Signal and surge both run through this centre conductor of a gas discharge tube. Its requirements, measured from the tube's middle:

- It passes through two alumina discs with 1.55 mm bores, inner faces at ±3.7 mm and outer faces at ±4.5 mm, and is brazed to them gas-tight. It must find its own axial place before brazing.
- The earthed sleeve around it has a 4.7 mm land from -1 to +1 mm and 6.2 mm chambers beside it. The spark gap must be 0.8 to 1.1 mm, and the arc must start there.
- Emissive activator has to stay on the surface facing the land.
- At both ends four spring jaws, bored 1.4 mm, begin at ±4.9 mm and are 5.2 mm deep. They may be spread by 0.05 mm each.
- One surge of 10 kA, 8/20 microseconds (about 1,400 A²s), must not overheat it.
- 10,000 pieces a year.

The seams to alumina call for Kovar, which follows the ceramic's expansion. I turn the electrode in one piece, nickel plate it and print the activator.

The leads are 1.5 mm: that fits the discs' bores with 0.05 mm for braze and spreads each jaw by 0.05 mm. They reach ±6.4 mm, 1.5 mm into the jaws. Their 1.77 mm² takes 0.22 J per mm³ from the 10 kA pulse, a rise of about 60 K.

Two shoulders of 1.9 mm, with outer faces at ±3.65 mm, place the electrode between the discs with 0.05 mm of play at each side.

A 2.8 mm collar in the middle leaves 0.95 mm to the land. Two grooves, 0.4 mm wide and 0.2 mm deep, divide it into three ridges. The ridges concentrate the field, and the grooves store the activator.

The part in OpenSCAD (millimetres):

```openscad
// Tube electrode.

$fn = 96;
eps = 0.01;

EDGE = 0.3;
FINE_EDGE = 0.15;
TUBE_L = 9;
GAP_L = 2.0;
DISC_T = 0.8;
BRAZE_PLAY = 0.05;
WIRE_D = 1.5;
WIRE_OUT = 1.9;
STOP_D = 1.9;  // two shoulders place the electrode between the discs
STOP_L = 0.3;
RIDGE_D = 2.8;
RIDGE_W = 0.4;
RIDGE_DEPTH = 0.2;
DISC_Z = TUBE_L / 2 - DISC_T;
WIRE_END = TUBE_L / 2 + WIRE_OUT;
STOP_Z = DISC_Z - BRAZE_PLAY;
LEAD = [
    [WIRE_D - 2 * FINE_EDGE, WIRE_END],
    [WIRE_D, WIRE_END - EDGE],
    [WIRE_D, STOP_Z],
    [STOP_D, STOP_Z]
];
ELECTRODE_NECK = [
    [STOP_D, STOP_Z - STOP_L],
    [WIRE_D, STOP_Z - STOP_L],
    [WIRE_D, GAP_L / 2],
    [RIDGE_D, GAP_L / 2]
];

// The solid of revolution of a closed [diameter, z] outline.
module turned(outline) {
    rotate_extrude()
        polygon([for (p = outline) [p[0] / 2, p[1]]]);
}

module annulus(bore, outside, z, length) {
    turned([[bore, z], [outside, z], [outside, z + length], [bore, z + length]]);
}

function other_end(outline) =
    [for (i = [len(outline) - 1 : -1 : 0]) [outline[i][0], -outline[i][1]]];

module electrode() {
    half = concat([[0, WIRE_END]], LEAD, ELECTRODE_NECK);
    difference() {
        turned(concat(half, other_end(half)));
        // Three ridges concentrate the field in the spark gap; the grooves between them store the emissive activator
        for (z = [-RIDGE_W, RIDGE_W])
            translate([0, 0, z])
                annulus(RIDGE_D - 2 * RIDGE_DEPTH, RIDGE_D + 2 * eps, -RIDGE_W / 2, RIDGE_W);
    }
}

electrode();
```
